A soft bellows covers the neck of a lamp, and its round end must be held to the neck's housing while it turns with the head. Measured forward from the neck's swing axis, the housing ends in a cup 55.9 mm across, from 25.6 to 30.6 mm. The bellows ends in a flange 52.6 mm across and 2.4 mm thick, behind a cuff 43 mm across that leads on to the head. The flange has to turn freely through 234° but must not pull out when the head tilts. Behind the cup, the ears of the wrist sweep past at a radius of 22 mm from the swing axis. Only the bellows' light pull acts on this part, which is in plain sight and is wiped often. 20,000 a year.

The flange needs a groove to turn in. The cup's rim forms one side, so this part is a ring that adds the outside and the other side. White ABS, moulded and glued on the cup, is enough for such a light load.

The ring starts 23 mm from the swing axis, 1 mm clear of the ears, and is 14 mm long. Its bore slides over the cup with 0.05 to 0.17 mm for glue and stops on a small step against the rim. At the front a lip, 1.8 mm thick, closes in to 45.6 mm. That is 7 mm less than the flange, so the flange is held, and the cuff still has 1.3 mm all round.

Between rim and lip are 4.6 mm for the 2.4 mm flange, which therefore turns without being pinched. The soft flange is pushed in past the lip after the ring is glued. The outside is 60 mm across, with a 0.8 mm radius at the front edge.

The model, in FreeCAD:

```python
"""Collar. Its lip holds the bellows' flange and lets it turn.

The origin is on the ring's axis at its rear end, 23 mm forward of the swing axis; z runs forward, toward the head.
KNUCKLE_X (the cup's rear) and COLLAR_X (the ring's rear) are measured from the swing axis, with forward negative.
"""

import FreeCAD as App
import Part
from FreeCAD import Vector

KNUCKLE_X = -25.6
COLLAR_X, COLLAR_D, COLLAR_LONG = -23, 60, 14
CUP_R = 28
CUP_DEEP = 5
LIP_R = 22.8
LIP_T = 1.8


def turned(*profile):
    """The profile (r, z) revolved about z."""
    points = [Vector(x, 0, z) for x, z in profile]
    face = Part.Face(Part.makePolygon(points + points[:1]))
    return face.revolve(Vector(0, 0, 0), Vector(0, 0, 1), 360)


r, lip, seat = COLLAR_D / 2, COLLAR_LONG - LIP_T, COLLAR_X - KNUCKLE_X + CUP_DEEP
collar = turned(
    (CUP_R + 0.1, 0),
    (r, 0),
    (r - 0.15, COLLAR_LONG),
    (LIP_R, COLLAR_LONG),
    (LIP_R + 0.03, lip),
    (CUP_R - 0.56, lip),
    (CUP_R - 0.5, seat),
    (CUP_R, seat),
)
front = max(collar.Faces, key=lambda f: f.CenterOfMass.z)
rim = max(front.Edges, key=lambda e: e.Length)
collar = collar.makeFillet(0.8, [rim])

result = collar
Part.show(result)
```
